The right foot of a 1.48 kg walking toy robot needs a frame inside its plastic shell. The ankle's roll axis runs lengthwise through it. Measure from that axis and from the middle of the roll servo.

The servo is 27 mm long on the axis and 18.4 mm high; its tail reaches 25 mm outward. Two long M2 screws pass through the tail 22.4 mm out, 6.6 mm above and below the axis, and a 3.6 mm square key stands on each end face, 17 mm out. The horn faces the heel at 17 mm. The ankle link swings 30° each way between the horn and a rear pivot, an M2 screw on the axis, whose support must face it at 66.1 mm. The link sweeps to 12.9 mm below the axis.

The shell's sole lies below and rests on a heel pad centred 62 mm behind the servo's middle and a toe pad centred 9 mm ahead of it. Worst case: all 14.5 N on the toe pad's front edge, 43 mm ahead of the horn. 20,000 a year.

Held by the horn alone, the foot would hang on the servo's shaft. So one plate runs under the joint and carries both ends: the servo at the front and a tab at the heel.

With the weight on the toe edge, the rear pivot pulls 14.5 x 43 / 49 = 12.7 N. If the plate took that alone, it would bend most where it widens at the servo, 54 mm from the tab, with 12.7 N x 54 mm = 690 N mm. At 21 x 1.5 mm that is 87 MPa, well under the 190 or so at which 5052-H32 yields. It is stamped and bent.

The plate's upper face lies 14 mm below the axis, so the swinging link clears it by 1.1 mm. The drawn collars of the two heel holes stand 0.7 mm higher, right under the link, and it passes them by only 0.4 mm at full swing; the shell's screws must not stand out of them. Two flanges grip the servo's tail. The long screws pass one and are tapped into the other, and a flared slot in each stops on the servo's key. The heel tab has a 2.1 mm hole for the pivot screw. Four tapped holes take the shell's screws, two over each pad, so the load enters near where it arises.

CAD program (build123d, mm):

```python
"""Right foot bracket. The origin lies on the plate's lower face, 15.5 mm below the roll axis and under the middle of the roll servo; x points outward, y to the toe and z up."""

from math import cos, radians, sin, tan
from build123d import *

X, Y, Z = Vector(1, 0, 0), Vector(0, 1, 0), Vector(0, 0, 1)
SHEET = 1.5  # aluminium brackets
BEND = 1.5  # their inside radius
COLLAR = 0.7  # drawn round their tapped holes
M2 = 2
M2_CLEAR = 2.3
M2_SUNK = 3.8
SUNK_CONE = (M2_SUNK - M2) / 2
HIP_ROLL_Y = 108
HIP_Z = 33
HIP_CROSS = 31
THIGH = 62
SHIN = 70
THIGH_DIP, SHIN_RISE = 10.5, 40  # degrees of thigh and shin from level, when the robot lies folded as a four-wheeled rover
THIGH_WAY = Vector(0, cos(radians(THIGH_DIP)), -sin(radians(THIGH_DIP)))
SHIN_WAY = Vector(0, -cos(radians(SHIN_RISE)), sin(radians(SHIN_RISE)))
HIP = Vector(0, HIP_ROLL_Y + HIP_CROSS, HIP_Z)
KNEE = HIP + THIGH_WAY * THIGH
ANKLE = KNEE + SHIN_WAY * SHIN
SERVO_TAIL = 25
SERVO_H = 27
SERVO_TOP = SERVO_H / 2
HORN_FACE = 17  # horn and idler faces, from the middle
TAIL_SCREWS = [(22.4, 6.6), (22.4, -6.6)]  # these two also hold the servo in its bracket
KEY_X = 17
KEY = 3.6
IDLER_SEAT = 0.9
YOKE = 30
CHANNEL = 13.75
TOE = SHEET + BEND
GRIP = SERVO_TOP + 0.05  # the flanges stand 0.1 wider than the servo, until the screws draw them in
ANKLE_HEEL = 16.5
FOOT_WEB = 15.5
FOOT_PLATE = 10.5
FOOT_SCREWS = [(-6.5, -58), (6.5, -58), (-6.5, 4), (18, 4)]  # outward and toward the toe, from the roll servo: over heel pad and toe pad
FOOT_SERVO_Y = ANKLE.Y + YOKE + HORN_FACE
HEEL_PIVOT_Y = ANKLE.Y - ANKLE_HEEL - SHEET - 0.2 - IDLER_SEAT  # inner face of the tab that carries the ankle's second bearing


def outline(points, radius=0, inset=0):
    """A polygon as a sketch, drawn in by inset and with rounded corners; a point's third value is its own radius."""
    area = sum(a[0] * b[1] - a[1] * b[0] for a, b in zip(points, [*points[1:], points[0]]))
    with BuildSketch() as sketch:
        Polygon(*[point[:2] for point in (points if area > 0 else points[::-1])], align=None)
        for u, v, own in (point for point in points if len(point) == 3):
            fillet(sketch.vertices().sort_by_distance((u, v, 0))[0], own)
        if inset:
            offset(amount=-inset, kind=Kind.INTERSECTION)
        if radius:
            fillet(sketch.vertices(), radius)
    return sketch.sketch


def prism(sketch, start, end, plane=Plane.XY, draft=0):
    """A sketch or outline extruded between two heights over a plane; with draft it narrows toward the end."""
    face = (plane.offset(start) * (outline(sketch) if isinstance(sketch, list) else sketch)).face()
    way = plane.z_dir * (end - start)
    if not draft:
        return Solid.extrude(face, way)
    solid = Solid.extrude(face, way)
    sides = [side for side in solid.faces() if abs(side.normal_at().dot(plane.z_dir)) < 0.5]
    return solid.draft(sides, Plane(plane.offset(start).origin, z_dir=way), draft)


def post(at, way, d, length, draft=0):
    """A round boss, pin or hole of diameter d at its root; with draft it narrows along its way."""
    root = Plane(at, z_dir=way)
    if draft:
        return Solid.make_cone(d / 2, d / 2 - length * tan(radians(draft)), length, root)
    return Solid.make_cylinder(d / 2, length, root)


def cut(*tools):
    add(list(tools), mode=Mode.SUBTRACT)


def tap(u, v, side=1):
    """A tapped hole, with its collar inside the bracket (1) or outside (-1)."""
    return u, v, M2, side


def form(at, way, d):
    """Draws the collar of a tapped hole, or sinks the cone of a clearance hole, on the face that looks along way."""
    if d == M2:
        add(post(at, way, M2 + SHEET, COLLAR) - post(at, way, M2, COLLAR))
    else:
        cut(post(at, -way, M2_SUNK, SUNK_CONE, 45))


def flange(way, gap, points, holes, down=False):
    return {"way": way, "gap": gap, "outline": points, "holes": holes, "down": down}


def folded(web, holes, flanges):
    with BuildPart() as bracket:
        add(prism(web, 0, SHEET))
        for x, y, d, *sides in holes:
            cut(post((x, y, 0), Z, d, SHEET))
            for side in sides:
                form((x, y, SHEET * (side > 0)), Z * side, d)
        for leg in flanges:
            way, up, foot = leg["way"], -Z if leg["down"] else Z, Z * (SHEET * leg["down"])
            run = X if way.Y else Y
            start, end = leg["outline"][0][0], leg["outline"][-1][0]
            face = Plane(foot + way * (leg["gap"] + SHEET / 2), x_dir=run, z_dir=run.cross(up))
            wall = prism(leg["outline"], -SHEET / 2, SHEET / 2, face)
            add(wall - [post(face.from_local_coords((s, h, -SHEET)), face.z_dir, d, 2 * SHEET) for s, h, d, *_ in leg["holes"]])
            for s, h, d, side in (hole for hole in leg["holes"] if len(hole) == 4):
                form(face.from_local_coords((s, h, 0)) - way * (side * SHEET / 2), -way * side, d)
            centre = foot + way * (leg["gap"] - BEND) + up * TOE + run * start
            section = Face(Wire.make_polygon([centre + way * r + run * s for r, s in ((BEND, 0), (TOE, 0), (TOE, end - start), (BEND, end - start))]))
            add(Solid.revolve(section, 90, Axis(centre, up.cross(way))))
    return bracket.part


def grip(points, spots):
    """Two flanges that take servos between them: the long screws pass the first and are tapped into the second."""
    return [flange(Y, GRIP, points, [(*spot, M2_CLEAR) for spot in spots]), flange(-Y, GRIP, points, [tap(*spot, -1) for spot in spots])]


GRIP_WEB = GRIP - BEND
GRIP_START, GRIP_END, GRIP_SIDE = 12.5, SERVO_TAIL + 0.2, 9.8  # what a flange covers of a servo that goes in sideways


def side_spots(web=CHANNEL):
    return [(x, web + y) for x, y in TAIL_SCREWS]


def key_slot(s, h, top):
    """The corners of a flared slot in a flange's top edge, which stops a servo's key at (s, h)."""
    half = KEY / 2 + 0.05
    return [(s - half - 0.5, top), (s - half, top - 1), (s - half, h - half, 0.4), (s + half, h - half, 0.4), (s + half, top - 1), (s + half + 0.5, top)]


def side_grip(web):
    """The part of a flange's outline that lies on a servo's tail."""
    top = web + GRIP_SIDE
    return [(GRIP_START, top, 1), *key_slot(KEY_X, web, top), (GRIP_END, top, 1), (GRIP_END, TOE)]


def lug(half, height):
    """The outline of a narrow flange, round about a hole at that height."""
    return [(-half, TOE), (-half, height + half, half - 0.3), (half, height + half, half - 0.3), (half, TOE)]


def foot_bracket(side):
    """A plate from toe to heel, with x outward. It grips the roll servo, and its tab at the heel carries the joint's other end."""
    tab = FOOT_SERVO_Y - HEEL_PIVOT_Y
    web = [(-FOOT_PLATE, -GRIP_WEB, 2), (GRIP_END, -GRIP_WEB), (GRIP_END, GRIP_WEB), (FOOT_PLATE, GRIP_WEB), (FOOT_PLATE, tab - BEND, 2), (-FOOT_PLATE, tab - BEND, 2)]
    flanges = grip([(GRIP_START, TOE), *side_grip(FOOT_WEB)], side_spots(FOOT_WEB)) + [flange(Y * side, tab, lug(7, FOOT_WEB), [(0, FOOT_WEB, 2.1)])]
    return [(x, side * y, *radius) for x, y, *radius in web], [tap(x, -side * y) for x, y in FOOT_SCREWS], flanges


result = folded(*foot_bracket(-1))
```
